The door of a patio cart is a frame filled with upright boards, and this is the narrow one beside the hinge stile, 3,000 a year. Measured from the bottom of the stile's groove, which is 10 mm deep and 9.2 mm wide, the next board begins at 39 mm and points a tongue back towards this one, 3 mm thick and 7 mm long, at mid-thickness. Above and below, the rails have grooves of the same section, whose bottoms are 569 mm apart. The boards carry no load beyond knocks, but out of doors they swell by up to 3% of their width and must not force the frame apart.

The space is 39 mm wide and the board 36 mm. It stands 1 mm off the bottom of the stile's groove and leaves a 2 mm seam to its neighbour. At 3% it grows 1.1 mm, half to each side when a dab of glue holds the middle of each end. The rest of the seam is for the next board.

It is spruce, 9 mm thick to slide in the grooves, and 568.2 mm long, with 0.8 mm of play.

The stile's side is plain. The other edge has a groove 3.5 mm wide and 7 mm deep. The tongue starts 2 mm short of its bottom, so it does not touch before the seam closes. A 0.5 mm bevel on the face softens the seam. The board is sawn, and its edge moulded on the router.

CAD program (CadQuery, mm):

```python
"""Door first board. The origin is at its middle: X runs along its length, +Y away from the hinge stile, and +Z to its bevelled face.
The bottom of the stile's groove is at Y = -19."""

import cadquery as cq

FRAME_W = 35
POST_T = 22
GROOVE_D = 10
PLAY = 0.5
END_PLAY = 0.8
BOARD_T, BOARD_PITCH, SEAM, BEVEL = 9, 67, 2, 0.5  # out of doors the boards can swell 3% into their seams
TONGUE_T, TONGUE_L = 3, 7
CASTOR_H = 75
DECK_T = 22
OPENING = 340
DECK_Z = CASTOR_H + DECK_T
FRONT_RAIL_Z = 737
DOOR_GAP, DOOR_END_GAP, DOOR_STILE_W = 3.5, 5, 38
DOOR_W, DOOR_H = OPENING - 2 * DOOR_GAP, FRONT_RAIL_Z - POST_T / 2 - DECK_Z - 2 * DOOR_END_GAP
DOOR_RAIL_L = DOOR_W - 2 * (DOOR_STILE_W - GROOVE_D)
DOOR_BOARD_L = DOOR_H - 2 * (FRAME_W - GROOVE_D) - END_PLAY
DOOR_EDGE_W = (DOOR_RAIL_L - 3 * BOARD_PITCH) / 2 - SEAM

length = DOOR_BOARD_L
width = DOOR_EDGE_W

groove = cq.Workplane("XY").box(length, TONGUE_L, TONGUE_T + PLAY).translate((0, (width - TONGUE_L) / 2, 0))

result = (
    cq.Workplane("XY")
    .box(length, width, BOARD_T)
    .edges(">Y and >Z")
    .chamfer(BEVEL)
    .cut(groove)
)
```
